The electronics box of a robotic mower, 150 x 290 mm outside, needs a roof that sheds rain and carries a lidar. From the middle of the box's rim: M3 threads are at x = ±66, y = 0 and ±137.5 mm, and a lip 1.2 mm wide and 2.5 high runs round the rim, 1.8 mm inside its outer face. Leads rise 14 mm above the rim. The lidar's plate is 71 mm square, has screws 48 mm apart in a square, and must lie level 38 mm above the rim, with its middle 41 mm ahead of the datum; the lidar's 38.6 mm square base reaches 6 mm below the plate. Sun and showers act on it. The maker builds ten a year, and his filament printer ends at 250 mm.

At 290 mm the roof is longer than the filament printer, and a joint across it would be a place to leak. So it is sintered in PA12 in one piece, 3 mm thick.

It is hipped at the sides and arched lengthwise, so water runs off. The lidar can't stand on an arch, so a level seat 61 mm square grows out of it, with four inserts for the plate. A 40 mm square opening takes the lidar's base, and a recess 2 mm deep round it takes a gasket.

Inside, a ledge 4.5 mm above the rim carries a foam gasket. The box's lip presses into it and leaves it 2 mm. Feet round the screws land on the box and set that squeeze.

The outer screws are 275 mm apart, and sintered pieces shrink unevenly over that length, so the screw holes are slots, 1.2 mm longer than they are wide. The heads are sunk in wells that leave 6 mm under them. Rain stands in the wells, so a nylon sealing washer, 6 mm across and 0.8 mm thick, goes under each head. With its screw 0.6 mm off the middle, a washer laps the slot's end by only 0.1 mm, so it is bedded in silicone.

The wells end 1.5 mm above the ledge, so that solid nylon holds the feet. With only 4 mm under the heads, the wells would reach 0.5 mm below the ledge. There each foot, 8.2 mm across, would hang on a ring only 0.4 mm thick at the slot's ends, where sintering needs about 0.8 mm, and it might tear off when its screw is tightened. Screws M3 x 12 reach 5.2 mm into the threads, and the rear heads stand 1.3 mm proud of the roof at their middle.

CAD program (CadQuery, mm):

```python
"""Lid. The middle of the box's rim lies at (0, -230, 232); z points up, and the mower's nose to -y."""

import math
import cadquery as cq

COVER_WALL, PLAY = 3, 0.3
CLEAR = {2.2: 2.6, 2.9: 3.4, 3: 3.4, 4: 4.5, 4.2: 4.5, 5: 5.5, 6: 6.6, 8: 9}
INSERT_LENGTH = {3: 5.7, 4: 6, 5: 7, 6: 12.7}
FOAM_GAP = 2
TUB_TOP = 187
BOX_HALF, BOX_FRONT, BOX_REAR, BOX_TOP = 75, -375, -85, 232
BOX_LIP = 2.5
LIP_T = 1.2
LID_FOOT = 8.2
COLLAR = 46
COLLAR_R = 8
BOX_Y = (BOX_FRONT + BOX_REAR) / 2
LID_SEAL = (1.5, 5.5)
LID_EDGE, LID_EAVE, LID_TOP, LID_HIP, LID_R, LID_SLOPES = 237, 257, 269, 14, 535, (46, 25)
LID_SCREW_X, LID_SCREW_PITCH, LID_SLOT = 66, 137.5, 1.2
LID_GRIP = 6  # under the screws' heads; the wells must end above the gasket's ledge, or the feet tear off
LIDAR_Y = -271
PLATE = 71
PLATE_R = 12
PLATE_Z = 270
PLATE_SCREWS = 48
LIDAR_BASE = 38.6

LID_SEATS = [(x, BOX_Y + k * LID_SCREW_PITCH) for x in (LID_SCREW_X, -LID_SCREW_X) for k in (-1, 0, 1)]


def insert_holes(plane, screw, spare=2):
    """Holes for the plate's inserts, down from the plane given."""
    return (
        plane.rarray(PLATE_SCREWS, PLATE_SCREWS, 2, 2)
        .circle((screw + 1) / 2)
        .extrude(-(INSERT_LENGTH[screw] + spare))
    )


def box_outline(inset, z):
    return cq.Workplane("XY", origin=(0, BOX_Y, z)).rect(
        2 * (BOX_HALF - inset), BOX_REAR - BOX_FRONT - 2 * inset
    )


def lid_skin(inset):
    """A hipped roof that is arched lengthwise."""
    axis_z = LID_EAVE - LID_R
    half = [(BOX_HALF - inset, TUB_TOP), (BOX_HALF - inset, LID_EAVE - 0.5 * inset), (BOX_HALF - LID_HIP - 0.4 * inset, LID_TOP - inset)]
    ends = []
    for y, way, slope in zip((BOX_FRONT, BOX_REAR), (1, -1), LID_SLOPES):
        foot = (y + way * inset, LID_EDGE - 0.5 * inset)
        ends.append([(foot[0], BOX_TOP - inset), foot, (foot[0] + way * 60, foot[1] + 60 * math.tan(math.radians(slope)))])
    section = (
        cq.Sketch()
        .polygon([*half, *[(-x, z) for x, z in reversed(half)], half[0]])
        .vertices(">Y")
        .fillet(12 - inset)
    )
    roof = (
        cq.Workplane("XZ", origin=(0, BOX_Y, 0))
        .placeSketch(section)
        .revolve(50, (0, axis_z, 0), (1, axis_z, 0))
        .rotate((0, BOX_Y, axis_z), (1, BOX_Y, axis_z), -25)
    )
    profile = (
        cq.Workplane("YZ")
        .polyline([*ends[0], *reversed(ends[1])])
        .close()
        .extrude(2 * BOX_HALF, both=True)
    )
    return roof.intersect(profile)


def rounded_square(size, radius, depth):
    """A block that hangs from the lidar plate's seat."""
    return (
        cq.Workplane("XY", origin=(0, LIDAR_Y, PLATE_Z))
        .rect(size, size)
        .extrude(-depth)
        .edges("|Z")
        .fillet(radius)
    )


# sintered in nylon, since it is longer than the filament printer
lid = lid_skin(0).cut(lid_skin(COVER_WALL))

# a ledge for the gasket
ledge_z = BOX_TOP + BOX_LIP + FOAM_GAP
ledge = box_outline(0, ledge_z).extrude(FOAM_GAP).cut(
    box_outline(LID_SEAL[1] + PLAY, ledge_z).extrude(FOAM_GAP)
)
pillars = (
    cq.Workplane("XY", origin=(0, 0, BOX_TOP))
    .pushPoints(LID_SEATS)
    .circle(6.5)
    .extrude(LID_TOP - BOX_TOP)
)
lid = lid.union(pillars.union(ledge).intersect(lid_skin(1)))

# a rebate for the box's lip
feet = (
    cq.Workplane("XY", origin=(0, 0, BOX_TOP))
    .pushPoints(LID_SEATS)
    .circle(LID_FOOT / 2)
    .extrude(BOX_LIP + FOAM_GAP)
)
lid = lid.cut(box_outline(LIP_T, BOX_TOP).extrude(BOX_LIP + FOAM_GAP).cut(feet))

for z, width in ((BOX_TOP, CLEAR[3]), (BOX_TOP + LID_GRIP, 6.2)):  # slots take up the shrinkage of the long prints
    lid = lid.cut(
        cq.Workplane("XY", origin=(0, 0, z))
        .pushPoints(LID_SEATS)
        .slot2D(LID_SLOT + width, width, 90)
        .extrude(LID_TOP - BOX_TOP)
    )

# a level seat for the lidar plate
lid = lid.union(rounded_square(PLATE - 10, PLATE_R - 5, 11))
lid = lid.cut(insert_holes(cq.Workplane("XY", origin=(0, LIDAR_Y, PLATE_Z)), 3))
for size, radius, depth in ((LIDAR_BASE + 1.4, 4.7, 12), (COLLAR + PLAY, COLLAR_R, FOAM_GAP)):  # for the lidar and its gasket
    lid = lid.cut(rounded_square(size, radius, depth))

result = lid
```
